Cool a copper bar that gathers the current of a pulse welder. The bar is 14 mm wide and flat on top, and five M4 screws come up through it on its middle line, 48 mm apart, standing 8.4 mm proud. About 15 W must leave through this part on average, with no more than 30 K of rise over the air. Fans draw air along the bar's length. Rows of live screws run beside it at another potential; their heads come within 19.8 mm of the middle line on both sides and stand 2.2 mm higher than the bar. Above the bar there are 28 mm of free height. One goes into each supply, 200 a year.

The air moves along the bar, so the fins should too, and a shape that is constant along its length suits an extrusion. In 6063-T6 the section comes out finished; a saw cut to 208 mm and five threads complete it.

The live screw heads limit the width. At 36 mm the sink stays 1.8 mm clear of them on each side, so its own screws have to keep it centred. A foot as wide as the bar makes the contact. Above it are a 4 mm base, four fins 2 mm thick, and a centre rib 8 mm wide. The rib gives the M4 threads their 11 mm of depth without cutting into a fin.

At 20 mm high, the fins and base offer about 0.038 m² to the air. With an assumed 20 W/m²K in the fans' draught, 15 W raises it by 20 K, inside the 30 K allowed.

CAD program (CadQuery, mm):

```python
"""Heat sink, drawn on end: its length runs along Z from z = 0, its foot's contact face lies on y = 0, and +Y is up from the bar."""

import math
import cadquery as cq

PITCH = {3: 0.5, 4: 0.7, 5: 0.8, 6: 1, 8: 1.25, 10: 1.5, 14: 1}
TAP_DRILL = {3: 2.5, 4: 3.3, 5: 4.2, 6: 5, 8: 6.8, 10: 8.5, 14: 13}
POINT = 118

DRAIN_W = 14
DRAIN_SCREW_X = (-96, -48, 0, 48, 96)
SINK_L, SINK_W, SINK_H = 208, 36, 20


def tapped(m, depth):
    """A blind tapped hole as a solid, its mouth at the origin and its point towards +Y."""
    core = TAP_DRILL[m] / 2
    drill_depth = depth + 3 * PITCH[m]
    tip = core / math.tan(math.radians(POINT / 2))
    return (
        cq.Workplane("XY")
        .polyline([(0, 0), (m / 2, 0), (m / 2, depth), (core, depth), (core, drill_depth), (0, drill_depth + tip)])
        .close()
        .revolve(360, (0, 0), (0, 1))
    )


SINK_SIDE = [(DRAIN_W / 2, 0), (DRAIN_W / 2, 2), (SINK_W / 2, 2), (SINK_W / 2, SINK_H), (16, SINK_H), (16, 6), (11, 6), (11, SINK_H), (9, SINK_H), (9, 6), (4, 6), (4, SINK_H)]
SINK_SECTION = SINK_SIDE + [(-u, v) for u, v in SINK_SIDE[::-1]]

result = cq.Workplane("XY").polyline(SINK_SECTION).close().extrude(SINK_L)

screw_hole = tapped(4, 11)
for x in DRAIN_SCREW_X:
    result = result.cut(screw_hole.translate((0, 0, SINK_L / 2 + x)))
```
